One side wall of a robot's computer case, 308 mm long, fits between lid and floor sheets 192 mm apart. Positions are (right, up) from its centre, seen from outside. Corner angles behind it are tapped M3 at x = ±140.5, y = 0, ±39, ±78, and at y = ±84, x = 0, ±52, ±104. Inside it carries a 60 mm fan of 57 mm bore at (89, 15.5), with M4 screws 50 mm apart; a board on M3 standoffs, 60 x 40 mm apart, centred at (-77, -19.5); and two card brackets with M3 screws at (-6.5, 24.6) and (34.1, 24.6). A keyboard plug needs a 20 mm opening at (-71, -64.4). Two upright D-sub shells, 8.4 x 17 mm, come through at (12.3, -40.4) and (12.3, -5.4). Fingers must stay out of the fan. One a year.

Every load here is light, and the angles stiffen all four edges, so 1.5 mm aluminium sheet will do. The panel is flat, 308 x 192 mm, and one laser program cuts the outline and every opening, so their positions agree without marking out.

M3 screws get 3.4 mm holes and the fan's M4 screws 4.5 mm. The D-sub openings are 12 x 20.5 mm, which leaves about 1.8 mm round each shell for the card's position in its slot.

The fan could have one round hole with a bought guard. I cut the guard into the sheet instead: seven upright slots, 4 mm wide, with 3 mm webs between them. Their lengths, from 34 to 57 mm, follow the fan's bore. They open about 1,300 mm², half of the bore's area, and keep fingers out.

CAD program (CadQuery, mm):

```python
"""Computer far panel."""

import math
import cadquery as cq

CLEAR = {3: 3.4, 4: 4.5, 5: 5.5, 6: 6.6}  # clearance holes
DECK_TOP = 52
SHEET, ANGLE_HOLE = 1.5, 12


def row(count, pitch, middle=0):
    return [middle + (k - (count - 1) / 2) * pitch for k in range(count)]


def grid(middle, dx, dy):
    return [(x, y) for x in row(2, dx, middle[0]) for y in row(2, dy, middle[1])]


FOOT_BASE = 5
X0, X1, Z0, Z1 = 5, 313, DECK_TOP + FOOT_BASE, 252  # the case, outside
PCB_T = 1.6
MAINBOARD = (52, 196)
MAINBOARD_STANDOFF = 20
KEYBOARD_X, KEYBOARD_UP, KEYBOARD_HOLE = 178, 10, 20  # DIN socket
ISA_X = 6.4
ISA_PITCH = 20.32
ISA_H = 15
ISA_DEEP = 8
CARD_SLOTS = (6, 4)
CARD_HOLE = (82, 92)
VIDEO_SOCKETS = (27, 62)
VIDEO_FLANGE = (12.5, 31)
VIDEO_HOLE = (12, 20.5)
BRACKET_HOLE = 14
FAN = (70, 170)
FAN_PITCH = 50
FAN_BORE = 57
VENT_W = 4
VENT_PITCH = 8
HIT_AT = (236, 135)
HIT_HOLES = grid((0, 0), 60, 40)


def flat(at):
    """A place (x, z) in the case, on the panel seen from outside."""
    return (X0 + X1) / 2 - at[0], at[1] - (Z0 + Z1) / 2


def grille(middle):
    return [((middle[0] + x, middle[1]), VENT_W, round(2 * math.sqrt((FAN_BORE / 2) ** 2 - (abs(x) + VENT_W / 2) ** 2)), 1.5) for x in row(7, VENT_PITCH - 1)]


MAINBOARD_Z = Z0 + SHEET + MAINBOARD_STANDOFF
KEYBOARD = (MAINBOARD[0] + KEYBOARD_X, MAINBOARD_Z + PCB_T + KEYBOARD_UP)  # on the far wall
CARD_XS = [MAINBOARD[0] + ISA_X + k * ISA_PITCH for k in CARD_SLOTS]
CARD_Z = MAINBOARD_Z + PCB_T + ISA_H - ISA_DEEP
BRACKETS = [(x - PCB_T / 2, CARD_Z + CARD_HOLE[1]) for x in CARD_XS]
BRACKET_SCREWS = [(x - BRACKET_HOLE, z) for x, z in BRACKETS]
VIDEO_HOLES = [(CARD_XS[1] + (PCB_T + VIDEO_FLANGE[0]) / 2, CARD_Z + up) for up in VIDEO_SOCKETS]
HIT_POSTS = [(HIT_AT[0] + u, HIT_AT[1] + v) for u, v in HIT_HOLES]
holes = {CLEAR[3]: HIT_POSTS + BRACKET_SCREWS, CLEAR[4]: grid(FAN, FAN_PITCH, FAN_PITCH), KEYBOARD_HOLE: [KEYBOARD]}
slots = grille(FAN) + [(at, *VIDEO_HOLE, 2) for at in VIDEO_HOLES]

width, height = X1 - X0, Z1 - Z0 - 2 * SHEET
screw_x = width / 2 - SHEET - ANGLE_HOLE
screw_y = height / 2 - ANGLE_HOLE
screws = [(x, y) for x in (-screw_x, screw_x) for y in row(5, 39)]
screws += [(x, y) for x in row(5, 52) for y in (-screw_y, screw_y)]

sheet = (
    cq.Workplane("XY")
    .rect(width, height)
    .extrude(SHEET)
    .pushPoints(screws)
    .circle(CLEAR[3] / 2)
    .cutThruAll()
)
for d, places in holes.items():
    sheet = sheet.pushPoints([flat(p) for p in places]).circle(d / 2).cutThruAll()
for at, slot_width, slot_height, corner in slots:
    slot = (
        cq.Workplane("XY")
        .box(slot_width, slot_height, 4 * SHEET)
        .edges("|Z")
        .fillet(corner)
        .translate((*flat(at), 0))
    )
    sheet = sheet.cut(slot)

result = sheet
```
